The lid of a tabletop easel is an open frame 10 mm thick and 260 mm from front to back. This part is its side member, wanted for the left and the right, 40,000 a year in all. It closes on a case member 30 mm wide. Three cross rails meet its inner edge, centred 15, 100 and 245 mm from the front end and 30, 32 and 30 mm wide. Each ends in a tenon 12 mm long and 3.8 mm thick, central in the lid's thickness; the tenons are 18, 20 and 18 mm wide. When the lid is up, a prop holds it at the middle rail, and a hand may push 20 N square to the lid at one rear corner. Damp and dry spells follow each other.

With the lid propped at its middle rail, the rear part of the stile is a cantilever. If one stile takes the whole push, 20 N x about 145 mm is 2,900 N mm. At the middle mortise the 30 x 10 mm section has 487 mm³ left, so the stress is 6 MPa, low for straight-grained pine.

It is sawn from planed strip to 260 mm, and the three mortises are routed in one edge. They are 4 mm wide, which leaves 0.2 mm for glue and 3 mm of wood on either side, and 12.5 mm deep, so the tenons never bottom. Their round ends, as the cutter leaves them, locate the tenons' corners.

The mortises are blind and stop 4.5 mm from the stile's ends, so no joint shows outside. They lie at mid-thickness, so one part turned over serves both sides.

The model, in FreeCAD:

```python
"""Lid stile. x runs along it from mid-length, with the front end at +x; the mortised inner edge is at +y."""

import FreeCAD as App
import Part
from FreeCAD import Vector

DEPTH = 260
LID_T = 10
FRAME_W = 30                        # stiles and rails of the lid and the base frame
RAIL_Y = (DEPTH - FRAME_W) / 2
MIDDLE_W, MIDDLE_Y = 32, 30
MORTISE_W, MORTISE_DEPTH = 4, 12.5
SHOULDER = 6
TENON_NIP = 0.5                     # a tenon's corners reach so far into the mortise's round ends, which locate it
STILE_RAILS = [(-RAIL_Y, FRAME_W), (MIDDLE_Y, MIDDLE_W), (RAIL_Y, FRAME_W)]


def mortises(edge, rails):
    """Round-ended mortises in an edge, for rails given as (place, width)."""
    slots = []
    r = MORTISE_W / 2
    for place, width in rails:
        half = width / 2 - (SHOULDER + TENON_NIP)
        a = edge + Vector(place - half, 0, -r)
        b = edge + Vector(place + half, 0, -r)
        c = edge + Vector(place + half, 0, r)
        d = edge + Vector(place - half, 0, r)
        outline = Part.Wire([
            Part.LineSegment(a, b).toShape(),
            Part.Arc(b, edge + Vector(place + half + r, 0, 0), c).toShape(),
            Part.LineSegment(c, d).toShape(),
            Part.Arc(d, edge + Vector(place - half - r, 0, 0), a).toShape(),
        ])
        slots.append(Part.Face(outline).extrude(Vector(0, -MORTISE_DEPTH, 0)))
    return slots


result = Part.makeBox(DEPTH, FRAME_W, LID_T, Vector(-DEPTH / 2, -FRAME_W / 2, 0))
for slot in mortises(Vector(0, FRAME_W / 2, LID_T / 2), STILE_RAILS):
    result = result.cut(slot)

Part.show(result)
```
